- Graduated drum on the depth feed of a bench tool grinder. One turn feeds 1 mm, and the operator reads it to 0.01 mm.
- Datum: the front face of the fixed marking ring, which is 56 mm across and carries one line up to its edge.
- The drum sits on a steel hub, 36.96 mm across, that reaches from the datum to 17 mm in front of it and turns with the feed.
- A knob, 54 mm across, closes the hub from 17 mm onward.
- The drum must not rub on the marking ring.
- It has to be turned on the hub by hand to set zero at any angle, then locked there.
- Only finger loads. Grinding dust and oily hands.
- 1,000 pieces a year.

Reading 0.01 mm on a feed of 1 mm a turn takes 100 divisions. On a 56 mm drum they lie 1.76 mm apart, wide enough to read without a lens. The same diameter as the marking ring brings lines and mark level. Every fifth line is longer and ends 4.2 mm from the edge, against 2.7 mm, so that they can be counted. With lines alone the 20 long ones would look alike, and the operator couldn't tell which one was set to zero. So every tenth line bears its figure, 0 to 90. The figures rise anticlockwise seen from the knob, so the reading grows as the knob turns clockwise and the feed goes in. They are engraved 3 mm high and read from the knob toward the lines, upright with the knob on the operator's left. Two digits take 3.7 mm of the 5.5 mm between the long lines and the rim, and leave 1.2 mm beside the rim for the graver.

The drum is turned from free-cutting steel tube, which saves boring out the 37 mm hole from solid. It is engraved and finished in satin chrome.

It starts 0.3 mm in front of the marking ring, so it turns without rubbing, and ends level with the hub.

The last 7 mm form a knurled rim, 63 mm across. It stands 4.5 mm proud of the knob, so fingers can turn the drum alone to set zero. An M4 set screw locks it on the plain hub at any angle. Its thread lies in the rim, where the wall is 13 mm thick.

CAD program (FreeCAD, mm):

```python
"""Feed drum, built about z. The marking ring's front face lies at z = 192, and the knob is toward +z."""

import FreeCAD as App
import Part
from FreeCAD import Vector
from math import cos, radians, sin

LEAD_IN = 0.5
TICK_CUTTER = 1
TICK_DEPTH = 0.2
TICK_L = 4.5
FEED_DIAL_D = 56
FEED_DIAL_X = (192, 209, 231)
FEED_HUB_D = 37
FIGURE_H = 3
FIGURE_W = 1.6
FIGURE_STEP = 2.1
FIGURE_LINE = 0.4
FIGURE_GAP = 0.6
# Each digit is made of straight bars; a bar runs from (across, up) to (across, up), in widths and half heights
BARS = {"a": (0, 2, 1, 2), "b": (1, 1, 1, 2), "c": (1, 0, 1, 1), "d": (0, 0, 1, 0), "e": (0, 0, 0, 1), "f": (0, 1, 0, 2), "g": (0, 1, 1, 1)}
DIGITS = ("abcdef", "bc", "abdeg", "abcdg", "bcfg", "acdfg", "acdefg", "abc", "abcdefg", "abcdfg")
Y = Vector(0, 1, 0)


def polar(radius, angle):
    return (radius * cos(radians(angle)), radius * sin(radians(angle)))


def turned(*profile):
    """Revolves the outline (radius, z) about z."""
    points = [Vector(r, 0, z) for r, z in profile]
    section = Part.Face(Part.makePolygon(points + points[:1]))
    return section.revolve(Vector(0, 0, 0), Vector(0, 0, 1), 360)


def ring(outside, bore, z0, z1, edge=0.4):
    """A ring or plug with its outer edges broken."""
    r = outside / 2
    return turned((bore / 2, z0), (r - edge, z0), (r, z0 + edge), (r, z1 - edge), (r - edge, z1), (bore / 2, z1))


def bore_through(d, z0, z1, lead=LEAD_IN):
    r = d / 2
    return turned((0, z0), (r + lead, z0), (r, z0 + lead), (r, z1 - lead), (r + lead, z1), (0, z1))


def ticks(d, z, way, count, first=90, long_every=5):
    """Graduations engraved along a rim of diameter d, from its edge at z."""
    radius = (d + TICK_CUTTER) / 2 - TICK_DEPTH
    cutters = []
    for k in range(count):
        x, y = polar(radius, first + k * 360 / count)
        middle = z - way * 1.5 * bool(k % long_every)
        cutters.append(Part.makeCylinder(TICK_CUTTER / 2, 2 * TICK_L, Vector(x, y, middle - TICK_L)))
    return Part.makeCompound(cutters)


def figures(d, z, count, first=90):
    """Numbers every tenth graduation, beyond the long ones' end at z. They read toward the lines, and rise anticlockwise seen from +z."""
    width, half = FIGURE_W - FIGURE_LINE, (FIGURE_H - FIGURE_LINE) / 2
    cutters = []
    for k in range(0, count, 10):
        for place, digit in enumerate(reversed(str(k))):
            end = z + FIGURE_GAP + place * FIGURE_STEP
            bars = []
            for name in DIGITS[int(digit)]:
                u0, v0, u1, v1 = BARS[name]
                corner = Vector(d / 2 - TICK_DEPTH, (v0 - 1) * half - FIGURE_LINE / 2, end + (1 - u1) * width)
                bars.append(Part.makeBox(2 * TICK_DEPTH, (v1 - v0) * half + FIGURE_LINE, (u1 - u0) * width + FIGURE_LINE, corner))
            cutter = bars[0].multiFuse(bars[1:])
            cutter.rotate(Vector(0, 0, 0), Vector(0, 0, 1), first + k * 360 / count)
            cutters.append(cutter)
    return Part.makeCompound(cutters)


z0, z1, _ = FEED_DIAL_X
drum = ring(FEED_DIAL_D, 0, z0 + 0.3, z1 - 1)
drum = drum.fuse(ring(FEED_DIAL_D + 7, 0, z1 - 7, z1, 0.8)).removeSplitter()
drum = drum.cut(bore_through(FEED_HUB_D, z0 + 0.3, z1))
drum = drum.cut(ticks(FEED_DIAL_D, z0, 1, 100, first=45))
drum = drum.cut(figures(FEED_DIAL_D, z0 + TICK_L, 100, first=45))
drum = drum.cut(Part.makeCylinder(4 / 2, FEED_DIAL_D, Vector(0, 0, z1 - 3.5), -Y))

result = drum
Part.show(result)
```
